- Carries the inner end of a front wheel axle inside the welded hull of a six-wheeled robot.
- Datum: the axle's line.
- Bearing: a two-bolt flange unit for a 20 mm shaft, with M8 bolts 71 mm apart on a level line through the datum. Its foot reaches 45 mm fore and aft and 28 mm up and down. The 30 mm insert turns flush with the foot's mounting face.
- Hull floor: 5052 aluminium, 4 mm thick, top face 46 mm below the datum. It has two slots of 24.3 x 4.3 mm, centred 35 mm ahead of and behind the datum.
- Room: nuts under an electronics tray hang down to 36 mm above the datum, and the screws in them to 35 mm. The nearest screw stands on the bearing's side, 0.5 mm clear of the plane of the foot's mounting face.
- Load: up to 2.5 kN across the axle, from chain pull and wheel.
- Damp and dust. 50 a year.

The bearing needs an upright face tied to the floor, and the floor is weldable 5052. A flat 4 mm plate of the same alloy, laser-cut, does it without a bend. Two 24 mm tabs drop into the floor's slots and set the position for welding. They end 1 mm above the floor's underside, which leaves room for the weld.

A level pull of 2.5 kN acts 46 mm above the floor. Over tabs 70 mm apart that is 1.6 kN each, or 17 MPa on 24 x 4 mm. The plate is 110 mm long and rises 35 mm above the axle, so it backs the whole bearing foot and stays 1 mm under the tray's nuts. The screws in them end level with its top edge, the nearest 0.5 mm beside its face.

The bolt holes are 9 mm, so the self-aligning unit can settle where the axle centres it. The 32 mm hole in the middle is needed because the insert turns flush with the foot and would rub on a closed plate.

CAD program (CadQuery, mm):

```python
"""Nose rail.

x runs through the plate from the middle of its thickness, y forward, z up; the axle's line stands at y = 360, z = 165.
"""

import cadquery as cq

SIDES = (1, -1)
PLATE = 4
FLOOR_Z = 115
BILGE_Z = FLOOR_Z + PLATE
RAIL_TOP = 200
NOSE_RAIL_Y = (305, 415)
RAIL_TAB = 24
NOSE_RAIL_TAB_Y = (325, 395)
TYRE_R = 165
WHEELBASE = 360
BEARING_BOLTS = 71


def bearing_bolts(y):
    return [(y + s * BEARING_BOLTS / 2, TYRE_R) for s in SIDES]


rail = (
    cq.Workplane("YZ")
    .center(sum(NOSE_RAIL_Y) / 2, (BILGE_Z + RAIL_TOP) / 2)
    .rect(NOSE_RAIL_Y[1] - NOSE_RAIL_Y[0], RAIL_TOP - BILGE_Z)
    .extrude(PLATE / 2, both=True)
    .edges("|X")
    .fillet(3)
)

tabs = (
    cq.Workplane("YZ")
    .pushPoints([(y, (FLOOR_Z + 1 + BILGE_Z) / 2) for y in NOSE_RAIL_TAB_Y])
    .rect(RAIL_TAB, BILGE_Z - FLOOR_Z - 1)
    .extrude(PLATE / 2, both=True)
)

result = (
    rail.union(tabs)
    .faces(">X")
    .workplane(origin=(0, 0, 0))
    .pushPoints(bearing_bolts(WHEELBASE))
    .hole(9)
    .faces(">X")
    .workplane(origin=(0, 0, 0))
    .pushPoints([(WHEELBASE, TYRE_R)])
    .hole(32)
)
```
